A ball feeder pinches balls between a turning drum and this part, which lines the bowl's wall.

- Datum: drum axis, and the disc that the balls stand on as z = 0. The balls travel toward growing angles.
- Drum: 60 mm across, silicone.
- Wall: ABS, radius 71.4 mm at z = 0, opening upward by 1°. It ends at about +3°. The balls then enter a tube, whose mouth stands 17 mm past the 0° line.
- Balls: hard, 40 mm. They must be gripped firmly up to the tube, and drawn in without a bump from about −75°.
- Push at the pinch: 17 N rated, 33 N at the motor's peak.
- Replaceable if worn; 90 balls a minute.
- Quantity: 2,000 a year.

Without a lining, the gap from drum to wall is about 41.7 mm at the ball's middle, and a 40 mm ball would not be gripped. The pad's face stands at radius 68.5 mm, so the gap is 38.5 mm and drum and pad together give way by 1.5 mm.

That radius holds from −50° to +2°. When a ball's middle leaves the pad there, its front is already about 5 mm inside the tube. Ahead of it the face opens to 70.5 mm at −75°, so the squeeze starts gradually. If the pad began there, its blunt edge would stand 1.2 mm proud of the wall, and a ball that runs along the wall would bump on it. The face is therefore carried on to radius 71.4 mm at −81°, where the edge is only 0.3 mm high.

The ball touches at z = 20. The pad therefore covers only z = 10 to 30, which allows for balls that ride a little high or low.

It is moulded in NBR, which grips a smooth ball and stands wear. The back follows the wall's 1° slope, so it can be glued over its full face. It is about 3 mm thick where it works.

The part in FreeCAD (millimetres):

```python
"""Feed pad. A crescent on the bowl's wall that leads the ball into the pinch.

The disc that the balls stand on, the brief's z = 0, is at z = -146 here.
"""

import math
import FreeCAD as App
import Part
from FreeCAD import Vector

DRAFT = 1
NOZZLE_Z = -125
BOWL_R = 71.3
BOWL_TOP = -108
BOWL_FLOOR = -151
PAD_R = 68.5


def tan(angle):
    return math.tan(math.radians(angle))


def polar(radius, angle, z=NOZZLE_Z - 11):
    return Vector(radius * math.cos(math.radians(angle)), radius * math.sin(math.radians(angle)), z)


outline = Part.Wire([
    Part.Arc(polar(PAD_R, 2), polar(PAD_R, -25), polar(PAD_R, -50)).toShape(),
    Part.Arc(polar(PAD_R, -50), polar(PAD_R + 0.6, -62), polar(PAD_R + 2.9, -81)).toShape(),  # runs out almost to the wall, so that balls don't bump on its edge
    *Part.makePolygon([polar(PAD_R + 2.9, -81), polar(100, -81), polar(100, 2), polar(PAD_R, 2)]).Edges,
])
pad = Part.Face(outline).extrude(Vector(0, 0, 20))

# The bowl's inside, BOWL_R at the floor and growing toward the top, turned so that its seam stays clear of the pad
long = BOWL_TOP - BOWL_FLOOR
bowl = Part.makeCone(BOWL_R, BOWL_R + long * tan(DRAFT), long, Vector(0, 0, BOWL_FLOOR))
bowl.rotate(Vector(0, 0, 0), Vector(0, 0, 1), 90)

result = pad.common(bowl)
Part.show(result)
```
